Splashes on a table must not enter a robot's foot from below, where a removable plate closes it. All positions are from the foot's centre.

- The plate lies in a round recess of 185 mm diameter. Four pads cut into it, each of 18.5 radius, centred 96.2 out at 45°, 135°, 225° and 315°.
- The land under the plate is 3.7 wide along the rim. Round each pad it reaches to a radius of 27.5 from the pad's centre.
- Four M3 screws at radius 73, in line with the pads, pull the plate to 0.65 from the land.
- The plate comes off for service. IP54, 0 to 50 °C.
- One for each of 1,000 robots a year.

One closed loop of foam, 1 mm thick, fills the 0.65 mm gap at 35% squeeze, which light M3 screws can manage. It is laser cut from flat sheet, so the odd outline needs no tool.

The outer edge follows the recess 0.4 mm inside it. Along the rim the strip is 4.6 mm wide and covers the land with 1.3 to spare inward. Round the pads it widens to 8.6 mm, because the screws pass there. Their 3.4 mm holes keep 2.6 mm of foam on each side, so water that follows a screw is stopped as well.

CAD program (OpenSCAD, mm):

```openscad
// Base gasket.

$fn = 360;

CLEAR_3 = 3.4;
THIN_FREE = 1;
POCKET_W = 37;
POCKET_ROOT = 77.7;
FOOT_ANGLES = [45, 135, 225, 315];
BASE_WALL = 9;
COVER_R = 92.5;
COVER_CIRCLE = 73;
COVER_LAND = 3.5;
COVER_CORNER = 7;

// Places on a bolt circle.
module circle_of(r, angles) {
    for (a = angles)
        rotate(a) translate([r, 0]) children();
}

// The cover's recess. It passes inside four pads, which carry the bolts' force to the table
module cover_plan(inset = 0) {
    corner = COVER_CORNER - inset;
    offset(r = corner) offset(delta = -corner)
        difference() {
            circle(COVER_R - inset);
            circle_of(POCKET_ROOT + POCKET_W / 2, FOOT_ANGLES)
                circle(POCKET_W / 2 + inset);
        }
}

module opening() {
    difference() {
        circle(COVER_R - COVER_LAND - 1.5);
        circle_of(POCKET_ROOT + POCKET_W / 2, FOOT_ANGLES)
            circle(POCKET_W / 2 + BASE_WALL);
    }
}

linear_extrude(THIN_FREE)
    difference() {
        cover_plan(0.4);
        opening();
        circle_of(COVER_CIRCLE, FOOT_ANGLES)
            circle(d = CLEAR_3);
    }
```
